- Job: carries two casters and two lift screws above a delivery robot's floor plate.
- Datum: floor plate's top, robot's centre; x across, y outward to the end.
- Floor plate: 5.5 mm holes at x ±73, y 90 and 250.
- Casters: top plates at height 45, centres (±154, 190), four M5 on a 46 mm square. Wheels sweep 105 mm circles up to height 25, and touch the ground 20 mm off the swivel's axis.
- On top, at height 48: screw bearings at (±110, 130), three M3 on a 15.5 mm radius, with a 10 mm washer reaching through; uprights at (±90, 218) and idlers at (±27.3, 157.3), M5.
- Belt motor below: shaft at (0, 201.7), M4 at x −24 and 14, 14 mm either side of the shaft in y, with 8 mm of tensioning travel along y.
- A 6 mm bar moves at x ±116 near y 105.
- Wiring passes along y in the middle, 100 wide, 25 high.
- Load: 400 N upward at one caster.
- 4,000 a year.

The casters hang well outside the foot holes, so the part is a beam with two overhanging wings. I bend it as a hat from 3 mm S235: laser cutting places every hole in one set-up, and no die is needed.

The legs reach the floor only between x 62 and 85. Openings 124 mm wide clear the wiring and the caster wheels. Above them the legs run on under the wings as 20 mm lips. When a caster's wheel swings outward, its load acts at x 174. At the leg, 400 N × 89 mm would stress a flat 132 by 3 mm wing to about 180 MPa; with both lips it is about 54. The inner lip stops at x 108, 5 mm short of the moving bar. There, beside the screw's 17 mm hole, the stress is about 75 MPa.

The motor's holes are slots of 4.5 by 12.5 mm, to tension the belt. Two windows of 28 by 52 mm save weight.

CAD program (CadQuery, mm):

```python
"""Caster bridge. z = 0 is the ground; the brief's datum, the floor plate's top, lies at z = 40."""

from math import cos, pi, radians, sin
import cadquery as cq

LENGTH = 535
HEIGHT = 1050
PLATE = 3
FLOOR_Z = 40
BRIDGE_Z = 88
BRIDGE_Y, BRIDGE_HALF, BRIDGE_FOOT = (104, 236), 85, 21
BRIDGE_LIP, BRIDGE_LIP_X = 20, 108  # both legs run on as lips that stiffen the casters' wings; the inner lip ends short of the anti-roll bar
BRIDGE_ARCH, BRIDGE_WINDOW, BRIDGE_WINDOW_AT = 124, (28, 52), (52, 178)
BRIDGE_FEET = [(x, y) for x in (-73, 73) for y in (90, 250)]
UPRIGHT_X = 90
UPRIGHT_Y = 218
CASTER_X = 154
CASTER_Y = 190
CASTER_PITCH = 46
PAD_X = 110
PAD_Y = 130
PULLEY_D = 27.9
PULLEY_TEETH = 30
BELT_PITCH = 3
BELT_L = 1170
BELT_T = 1.3
IDLER_D = 24
IDLER_X = (PULLEY_D + IDLER_D) / 2 + BELT_T  # the belt wraps each screw's pulley by a quarter, and the motor's by half
IDLER_Y = PAD_Y + IDLER_X
LIFT_MOTOR_Y = IDLER_Y + (BELT_L - PULLEY_TEETH * BELT_PITCH - 4 * (PAD_X + PAD_Y) - (pi - 2) * IDLER_X) / 2
LIFT_MOTOR_HOLES = [(x, LIFT_MOTOR_Y + y) for x in (-24, 14) for y in (-14, 14)]
HOUSING_SCREW_R = 15.5
SIDES = (-1, 1)


def polar(r, angle, centre=(0, 0)):
    return (centre[0] + r * cos(radians(angle)), centre[1] + r * sin(radians(angle)))


def circle_of(r, count, start=90, centre=(0, 0)):
    return [polar(r, start + 360 * k / count, centre) for k in range(count)]


def corners(dx, dy, centre=(0, 0)):
    return [(centre[0] + i * dx, centre[1] + j * dy) for j in SIDES for i in SIDES]


def both(x, y):
    return [(s * x, y) for s in SIDES]


def symmetric(side):
    return [*side, *[(-x, y) for x, y in reversed(side)]]


def along(points):
    """Picks the edges along x that pass through these (y, z) points."""
    return lambda e: any((e.Center() - cq.Vector(0, y, z)).Length < 0.1 for y, z in points)


def oblong(w, h, r, centres):
    """Rounded openings through the bridge's top."""
    return (
        cq.Workplane("XY", origin=(0, 0, BRIDGE_Z))
        .pushPoints(centres)
        .rect(w, h)
        .extrude(-PLATE)
        .edges("|Z")
        .fillet(r)
    )


PADS = both(PAD_X, PAD_Y)
CASTERS = both(CASTER_X, CASTER_Y)
HOUSING_SCREWS = circle_of(HOUSING_SCREW_R, 3)
CASTER_SCREWS = corners(CASTER_PITCH / 2, CASTER_PITCH / 2)
UPRIGHTS = both(UPRIGHT_X, UPRIGHT_Y)
IDLERS = both(IDLER_X, IDLER_Y)


def around(centres, pattern):
    return [(cx + x, cy + y) for cx, cy in centres for x, y in pattern]


near, far = BRIDGE_Y
low, high = FLOOR_Z + PLATE, BRIDGE_Z - PLATE
tip = CASTER_X + 32

# The sheet is bent square, with an inner radius of one thickness
hat = [
    (near - BRIDGE_FOOT, low), (near, low), (near, BRIDGE_Z),
    (far, BRIDGE_Z), (far, low), (far + BRIDGE_FOOT, low),
    (far + BRIDGE_FOOT, FLOOR_Z), (far - PLATE, FLOOR_Z), (far - PLATE, high),
    (near + PLATE, high), (near + PLATE, FLOOR_Z), (near - BRIDGE_FOOT, FLOOR_Z),
]
inner_bends = [(near, low), (near + PLATE, high), (far - PLATE, high), (far, low)]
outer_bends = [(near + PLATE, FLOOR_Z), (near, BRIDGE_Z), (far, BRIDGE_Z), (far - PLATE, FLOOR_Z)]
sheet = (
    cq.Workplane("YZ")
    .workplane(offset=-tip)
    .polyline(hat)
    .close()
    .extrude(2 * tip)
    .edges("|X")
    .filter(along(inner_bends))
    .fillet(PLATE)
    .edges("|X")
    .filter(along(outer_bends))
    .fillet(2 * PLATE)
)

outline = (
    cq.Workplane("XY")
    .polyline(symmetric([(BRIDGE_LIP_X, 0), (BRIDGE_LIP_X, 114), (119, 114), (tip, 158), (tip, LENGTH)]))
    .close()
    .extrude(HEIGHT)
    .edges("|Z")
    .fillet(4)
)

# cable way through both legs, and room for the casters to swivel
arches = (
    cq.Workplane("XZ")
    .pushPoints([(k * (BRIDGE_HALF + BRIDGE_ARCH / 2), FLOOR_Z) for k in (-1, 0, 1)])
    .rect(BRIDGE_ARCH, 2 * (BRIDGE_Z - BRIDGE_LIP - FLOOR_Z))
    .extrude(-LENGTH)
    .edges("|Y")
    .fillet(6)
)

result = (
    sheet.intersect(outline)
    .cut(arches)
    .cut(oblong(*BRIDGE_WINDOW, 8, both(*BRIDGE_WINDOW_AT)))  # to save weight
    .cut(oblong(140, 26, 8, [(0, PAD_Y)]))
    .cut(oblong(4.5, 12.5, 2.2, LIFT_MOTOR_HOLES))  # slots to tension the belt
    .copyWorkplane(cq.Workplane("XY", origin=(0, 0, BRIDGE_Z)))
    .pushPoints(BRIDGE_FEET + UPRIGHTS + IDLERS + around(CASTERS, CASTER_SCREWS))
    .hole(5.5)
    .pushPoints(PADS)
    .hole(17)
    .pushPoints(around(PADS, HOUSING_SCREWS))
    .hole(3)
    .pushPoints([(0, LIFT_MOTOR_Y)])
    .hole(19)
)
```
